Inside a vacuum gripper, one piece closes the base's air ducts and carries everything above. Datum: tool face z = 0, port axis x = y = 0.

- Gasket face at z = 8.5. Central chamber radius 11.3; the port's boss inside it reaches z = 12.6, where a screen pressed in from below must stop.
- Base screws 2.2 x 9.5 at (±13.2, ±10.8); base pegs 3.7 across at (-16.5, -18.5) and (16.5, 18.5).
- Pump inlet at (-19.5, 0): sleeve 8 x 4 from z = 12.5, over a 6 mm umbrella check valve.
- Pump grommets, bore 4.4, standing at z = 15 on (7.5, ±18).
- Vent valve at (-7, 20.7): 11 across, face at z = 12, nose 4 x 2 with an O-ring 4 x 1.5 round it, one ear screw 8 off its axis, at 10° from x.
- Sensor port, 3 across, reaching down to z = 38.9 at (-7, -20.7), with an O-ring 2.9 x 1.78.
- Board underside at z = 48.9. Cover screws 2.9 x 13 seat at z = 53.6 on (±16.5, ±18.5).
- Shell's inner radius: 29, with a rib 2 wide and 1.5 deep at 180°, and soldered leads of 0.8 at 197, 253 and 303°. An exhaust hose passes at (21, 0).
- Carries 45 N pull and 10 N sideways from base to cover.
- 1,500 a year.

One stiff moulding in PBT-GF30 does the work of a lid, a valve block and a frame. Its disc is 56.8 across and 2 thick. A dome with 1.7 walls clears the port's boss by 1 mm, so air can pass over it, and a peg in its middle stops the screen.

Four posts run from the disc to the board. They are 6.8 across at the foot and hollow to z = 39.8, which keeps their walls even. Each cover screw bites 8.3 mm in a post and takes about 11 N of the pull.

The sensor's port is high above the duct, so a standpipe rises to z = 45. Its gland of 5.9 squeezes the O-ring by 19 %. A web ties the slender pipe to the nearest post.

The inlet socket grips the sleeve, and the check valve snaps into the disc below it. Two stepped posts of 4.4 locate the grommets. Gaps in the rim let the leads of foils on the shell pass as the carrier goes in.

The model, in CadQuery:

```python
"""Carrier. The lid of the ducts; it carries pump, valves and main board."""

from math import atan2, cos, degrees, hypot, radians, sin, tan
import cadquery as cq

FRONT = 270
WALL = 2.1
DRAFT = 0.6
SLOPE = tan(radians(DRAFT))
KEY_ANGLE = 28
RIB_W, RIB_H = 1.2, 1.2
EDGE = 0.3
BOARD_Z = 48.9
EXHAUST_AT = 21
CHASSIS_ANGLE = 45
BASE_T = 3
BASE_TOP = 8.5
SQUEEZE = 0.3
RING_CORD = 1.5
RING_GAP = RING_CORD - SQUEEZE
PORT_BOSS_TOP = 12.6
CHAMBER_R = 11.3
INLET_AT, VENT_AT, SENSOR_AT = (-19.5, 0), (-7, 20.7), (-7, -20.7)
CARRIER_R, CARRIER_TOP, DOME_TOP, DOME_WALL = 28.4, 10.5, 15.3, 1.7
CARRIER_SCREWS = [(x, y) for x in (-13.2, 13.2) for y in (-10.8, 10.8)]
POSTS = [(x, y) for x in (-16.5, 16.5) for y in (-18.5, 18.5)]
POST_D, POST_CORE_D, POST_CORE_TOP, POST_PILOT = 6.8, 4, 39.8, 2.5
PILOT = 1.8
CLEAR = 2.6
BOSS_D = 4.8
SCREW_SEAT_Z = 11.7
SLEEVE_Z = 12.5
SLEEVE_H = 4
SLEEVE_D = 8
VENT_Z = 12
VENT_D = 11
VENT_EAR = 8
VENT_EAR_ANGLE = 10
PIPE_D = 8.6
PIPE_BORE = 3.6
PIPE_TOP = 45
GLAND_D = 5.9
GLAND_Z = 42.6
PIPE_WAIST_Z = (BASE_TOP + GLAND_Z) / 2
COIL_ANGLE = 0
COIL_LEADS = -12
KEY_ANGLES = (FRONT - KEY_ANGLE, FRONT + KEY_ANGLE)
LEAD_GAP_R, LEAD_GAP_DEPTH = 2.2, 1.2
PUMP_X = 7.5
PUMP_Z = 31.5
STEM_D, BREATHER_R = 1.5, 2.05
EAR_Y = 18
BRACKET_IN = 13.1
BRACKET_OUT = 15
GROMMET_BORE = 4.4
GROMMET_FLANGE = 1.5
MOUNT_Z = PUMP_Z - BRACKET_OUT - GROMMET_FLANGE
MOUNT_TOP = PUMP_Z - BRACKET_IN + GROMMET_FLANGE - 0.2
MOUNTS = [(PUMP_X, y) for y in (-EAR_Y, EAR_Y)]


def polar(r, angle, center=(0, 0)):
    return (center[0] + r * cos(radians(angle)), center[1] + r * sin(radians(angle)))


def rod(d, z0, z1, *points):
    """A plain cylinder between two heights, at each point."""
    return cq.Workplane(origin=(0, 0, z0)).pushPoints(points or [(0, 0)]).circle(d / 2).extrude(z1 - z0)


def post(d, z0, z1, *points):
    """A drafted boss or cored hole: d across at z0, narrowing toward z1."""
    height = abs(z1 - z0)
    cone = cq.Solid.makeCone(
        d / 2, d / 2 - height * SLOPE, height, cq.Vector(0, 0, z0), cq.Vector(0, 0, z1 - z0)
    )
    return cq.Workplane().pushPoints(points or [(0, 0)]).eachpoint(lambda loc: cone.moved(loc))


carrier = (
    rod(2 * CARRIER_R, BASE_TOP, CARRIER_TOP)
    .union(post(2 * (CHAMBER_R + DOME_WALL), CARRIER_TOP, DOME_TOP))
    .cut(post(2 * CHAMBER_R, BASE_TOP, DOME_TOP - DOME_WALL))
    .union(post(2, DOME_TOP - DOME_WALL, PORT_BOSS_TOP))  # peg up to which the screen is pressed
)

# web that ties the standpipe to the next post
(x0, y0), (x1, y1) = POSTS[0], SENSOR_AT
web = (
    cq.Workplane(origin=((x0 + x1) / 2, (y0 + y1) / 2, CARRIER_TOP))
    .slot2D(hypot(x1 - x0, y1 - y0) + WALL, WALL, degrees(atan2(y1 - y0, x1 - x0)))
    .extrude(GLAND_Z - CARRIER_TOP, taper=DRAFT)
)
carrier = (
    carrier.union(web)
    .union(post(POST_D, CARRIER_TOP, BOARD_Z, *POSTS))
    .cut(post(POST_CORE_D, BASE_TOP, POST_CORE_TOP, *POSTS))
    .cut(post(POST_PILOT, BOARD_Z, POST_CORE_TOP, *POSTS))
)

carrier = (
    carrier.union(post(7, CARRIER_TOP, MOUNT_Z, *MOUNTS))
    .union(post(GROMMET_BORE, MOUNT_Z, MOUNT_TOP, *MOUNTS))
    .cut(post(3.6, BASE_TOP, CARRIER_TOP + 1.5, *MOUNTS))
    .cut(rod(PILOT, BASE_TOP, MOUNT_TOP, *MOUNTS))
)

# socket for check valve and inlet sleeve
# the seat of an umbrella valve: a hole for its stem and three air holes under its rim
air_holes = [polar(BREATHER_R, a, INLET_AT) for a in (0, 120, 240)]
carrier = (
    carrier.union(post(SLEEVE_D + 2.8, CARRIER_TOP, SLEEVE_Z + SLEEVE_H, INLET_AT))
    .cut(post(SLEEVE_D - 0.3, SLEEVE_Z + SLEEVE_H, SLEEVE_Z, INLET_AT))
    .cut(rod(6.6, CARRIER_TOP, SLEEVE_Z, INLET_AT))
    .cut(rod(STEM_D, BASE_TOP, CARRIER_TOP, INLET_AT))
    .cut(rod(1, BASE_TOP, CARRIER_TOP, *air_holes))
)

# pad for the vent valve
ear = polar(VENT_EAR, VENT_EAR_ANGLE, VENT_AT)
carrier = (
    carrier.union(rod(VENT_D - 0.4, CARRIER_TOP, VENT_Z, VENT_AT))
    .union(rod(5, CARRIER_TOP, VENT_Z, ear))
    .union(post(BOSS_D, BASE_TOP, BASE_T + 0.5, ear))
    .cut(rod(PILOT, BASE_T, VENT_Z, ear))
    .cut(rod(7.8, VENT_Z - RING_GAP, VENT_Z, VENT_AT))
    .cut(rod(4.3, CARRIER_TOP - 0.8, VENT_Z, VENT_AT))
    .cut(rod(2, BASE_TOP, VENT_Z, VENT_AT))
)

# standpipe, with the gland for the ring round the sensor's port
gland_edge = cq.Solid.makeCone(
    GLAND_D / 2, GLAND_D / 2 + EDGE, EDGE, cq.Vector(*SENSOR_AT, PIPE_TOP - EDGE)
)
carrier = (
    carrier.union(post(PIPE_D, CARRIER_TOP, PIPE_TOP, SENSOR_AT))
    .cut(post(PIPE_BORE, BASE_TOP, PIPE_WAIST_Z, SENSOR_AT))
    .cut(post(PIPE_BORE, GLAND_Z, PIPE_WAIST_Z, SENSOR_AT))
    .cut(rod(GLAND_D, GLAND_Z, PIPE_TOP, SENSOR_AT))
    .cut(cq.Workplane(obj=gland_edge))
)

# gaps that pass the foils' leads and their solder as the carrier goes in
lead_gaps = [
    polar(CARRIER_R - LEAD_GAP_DEPTH + LEAD_GAP_R, a - CHASSIS_ANGLE)
    for a in (*KEY_ANGLES, COIL_ANGLE + COIL_LEADS)
]
carrier = (
    carrier.cut(rod(2 * LEAD_GAP_R, BASE_TOP, CARRIER_TOP, *lead_gaps))
    .union(rod(BOSS_D + 0.4, CARRIER_TOP, SCREW_SEAT_Z, *CARRIER_SCREWS))
    .cut(rod(CLEAR, BASE_TOP, SCREW_SEAT_Z, *CARRIER_SCREWS))
    .cut(rod(8, BASE_TOP, CARRIER_TOP, (EXHAUST_AT, 0)))
    .cut(cq.Workplane(origin=(-CARRIER_R, 0, CARRIER_TOP)).box(2 * RIB_H, RIB_W + 1.2, 2 * WALL))
)

result = carrier
```
